On the front door of a machine's electrical cabinet, a band in a colour of its own separates the white lower part from a black fascia above. The door is 806 mm wide with 18 mm corner radii and sides 72 mm deep; with y from its middle toward the hinges and z from the floor, the fascia's lower edge is level at z = 1,238 mm as far as y = −385 mm, climbs straight to 1,585 mm at y = 385 mm and runs level again round the corner. The band should continue a trim on the cabinet's side, next to the door's lock edge, that lies between z = 1,097 and 1,237 mm, and must leave free an emergency stop button with a 40 mm head at y = 315 mm, z = 1,405 mm. The cabinet stands indoors in metal dust; 100 a year.

The stop button shapes this strip. At the lock side the band is 140 mm high to match the cabinet's trim. If it kept that height, its lower edge would pass 7 mm above the button's centre and run across the head. So the lower edge climbs more steeply than the upper one, by 403 mm against 347 mm, and the band narrows to 84 mm at the hinge side. That leaves about 32 mm between band and button head. The upper edge follows the fascia 1 mm below it.

The strip wraps round both sides of the door, with corners rolled to 18 mm inside so that it lies close. It is 2 mm 5052 sheet, laser-cut to its slanted edges while flat. This alloy takes the bends well and does not rust at the cut edges.

As a separate piece it is painted by itself and glued on, which saves masking the door. It weighs about 0.6 kg, little for the glue to hold.

The part in FreeCAD (millimetres):

```python
"""Door trim."""

import FreeCAD as App
import Part
from FreeCAD import Vector

SKIN = 2
CABINET_HALF_L = 413
CABINET_HALF_W = 405
CABINET_Z1 = 1710
CABINET_HOOD_Z = 1238
CABINET_TRIM_Z = 1097
DOOR_DEPTH = 78

DOOR_GAP = 4
DOOR_X0, DOOR_X1, DOOR_R, DOOR_RISE = CABINET_HALF_L + DOOR_GAP, CABINET_HALF_L + DOOR_DEPTH, 20, (347, 403)


def door_block(inset):
    """A block with rounded front corners, inset from the outside of the band; the door's own faces lie SKIN further in."""
    half, x = CABINET_HALF_W - inset, DOOR_X1 - inset
    block = Part.makeBox(x - DOOR_X0, 2 * half, CABINET_Z1 - CABINET_TRIM_Z, Vector(DOOR_X0, -half, CABINET_TRIM_Z))
    corners = [e for e in block.Edges if e.BoundBox.ZLength > 1 and e.CenterOfMass.x > DOOR_X0 + 1]
    return block.makeFillet(DOOR_R - inset, corners)


lower = (CABINET_TRIM_Z, CABINET_TRIM_Z + DOOR_RISE[1])
upper = (CABINET_HOOD_Z - 1, CABINET_HOOD_Z - 1 + DOOR_RISE[0])

ys = (-CABINET_HALF_W, DOOR_R - CABINET_HALF_W, CABINET_HALF_W - DOOR_R, CABINET_HALF_W)
sheet = door_block(0).cut(door_block(SKIN))

points = [Vector(DOOR_X0, y, lower[y > 0]) for y in ys] + [Vector(DOOR_X0, y, upper[y > 0]) for y in ys[::-1]]
band = Part.Face(Part.makePolygon(points + points[:1])).extrude(Vector(DOOR_X1 - DOOR_X0, 0, 0))
overlay = sheet.common(band).removeSplitter()

result = overlay
Part.show(result)
```
